Two lamps, one blue and one red, tell the user whether an energy meter is online. They sit on a circuit board inside the case, and their light has to reach the front face. Please design the piece that carries it.

Measure from the point midway between the two holes in the front wall, on the wall's inner face, z outward. The holes are 1.2 mm in diameter, at x = ±3.25 mm, and the wall is 2 mm thick. A plastic stud, 1.8 mm in diameter and 3.7 mm long, stands at the datum, pointing inward. The board's top is at z = -2.9 mm, with a lamp in line with each hole; leave the 1.1 mm above the board free for the lamps.

The piece goes in from inside the case and carries no load. Expect -10 to 40 °C indoors. We build 100,000 meters a year.

Both lamps can share one part, because a single stud stands midway between their holes. A bridge, 10 x 4 mm and 1 mm thick, lies against the wall and joins two light rods. A 2 mm hole in its middle takes the stud, which is then heat-staked.

The material is clear polycarbonate, which passes blue and red alike and is injection moulded in a polished straight-pull tool. The gate belongs on the bridge's long side, out of the light's path.

Toward each lamp the rod is 2 mm in diameter. It ends 1.3 mm above the board, clear of the lamp's space. The 4.5 mm between the rods leaves room for the stud's formed head.

In the wall each rod narrows to 1.05 mm, which leaves 0.075 mm all round. A 0.15 mm chamfer leads it into the hole. The tip stops 0.2 mm below the outer face, so it does not stand proud.

CAD program (OpenSCAD, mm):

```openscad
// Light guide. Both lamps' rods on one bridge; z = 0 is the inside of the front shell.

$fn = 96;
eps = 0.01;

SIDES = [-1, 1];
WALL = 2;
DRAFT = 1;
ARM_T = 1;
STUD_D = 1.8;
LAMP_PITCH = 6.5;
LAMP_D = 1.2;
GUIDE_D = 2;
GUIDE_H = 1.6;
BRIDGE = [10, 4];
BRIDGE_R = 1.5;
CHAMFER = 0.15;

// A drafted round boss, of that diameter at z0 and narrowing toward z1.
module pad(d, z0, z1, draft = DRAFT) {
    h = abs(z1 - z0);
    translate([0, 0, z0])
        mirror([0, 0, z1 < z0 ? 1 : 0])
            cylinder(h = h, d1 = d, d2 = d - 2 * h * tan(draft));
}

// A drafted oblong boss with corners of radius r.
module oblong_pad(size, z0, z1, r) {
    hull()
        for (x = SIDES, y = SIDES)
            translate([x * (size[0] / 2 - r), y * (size[1] / 2 - r), 0])
                pad(2 * r, z0, z1);
}

module lamp_rod() {
    d = LAMP_D - 0.15;
    top = WALL - 0.2;
    pad(GUIDE_D, -ARM_T + eps, -GUIDE_H);
    translate([0, 0, -eps])
        cylinder(h = top - CHAMFER + eps, d = d);
    translate([0, 0, top - CHAMFER])
        cylinder(h = CHAMFER, d1 = d, d2 = d - 2 * CHAMFER);
}

module guide() {
    difference() {
        oblong_pad(BRIDGE, 0, -ARM_T, BRIDGE_R);
        pad(STUD_D + 0.2, -ARM_T - eps, eps);
    }
    for (s = SIDES)
        translate([s * LAMP_PITCH / 2, 0, 0])
            lamp_rod();
}

guide();
```
